When a vise base is put back on a milling table, it has to line up with the table's travel. Two small keys under the base do this by dropping into one table slot. Heights are from the base's underside, positive downward.

- Base: closed keyway 18 H7 wide, 21 mm long and 5 mm deep, with 3.5 mm corner radii. An M6 hole in the middle of its floor is tapped 15 mm deep.
- Table: slot 18 H8, its throat more than 15 mm deep.
- The two keys sit 237 mm apart. Play in slot and keyway together may let the base twist by 0.05 mm per 100 mm at most.
- Clamping studs normally carry the cutting forces. If they slacken, each key takes 2.5 kN sideways.
- Removable for tables with other slots, and refitted often.
- 2,000 a year.

Width is what matters here. The flanks are ground to 18 h6, so the largest play is 0.038 mm in the table slot and 0.029 mm in the keyway. Over 237 mm that is 0.028 mm per 100 mm.

The key is 10 mm high: half sits in the keyway and half enters the table. It is 20 mm long with 3.5 mm corners, to drop into the closed keyway. The straight flank that meets the table is about 13 x 4.5 mm, so 2.5 kN presses it at 43 MPa.

Repeated fitting would bruise soft edges. I therefore mill it from 16MnCr5, case-harden it and grind the flanks afterwards. Chamfers of 0.5 mm lead it into the slot.

One M6 cap screw holds it. The counterbore is 6.5 mm deep, which sinks the 6 mm head, and leaves 3.5 mm of steel under it. A 0.75 mm radius at the foot of the counterbore avoids a sharp corner in the hardened piece.

The model, in build123d:

```python
"""Table key. z = 0 lies on the floor of the keyway, and the counterbore faces the table."""

from build123d import *

KEYWAY_W = 18
KEY_W, KEY_L, KEY_H, KEY_CORNER_R, KEY_CHAMFER = KEYWAY_W - 0.01, 20, 10, 3.5, 0.5  # ground to h6
KEY_HOLE_D, KEY_CBORE_D, KEY_CBORE_DEPTH, KEY_CBORE_R = 6.6, 11.6, 6.5, 0.75

with BuildPart() as key:
    with BuildSketch():
        RectangleRounded(KEY_L, KEY_W, KEY_CORNER_R)
    extrude(amount=KEY_H)
    chamfer(key.edges().filter_by(Plane.XY), KEY_CHAMFER)
    with Locations((0, 0, KEY_H)):
        CounterBoreHole(KEY_HOLE_D / 2, KEY_CBORE_D / 2, KEY_CBORE_DEPTH)
    floor = key.faces().filter_by(Plane.XY).sort_by(Axis.Z)[1]
    fillet(floor.outer_wire().edges(), KEY_CBORE_R)

result = key.part
```
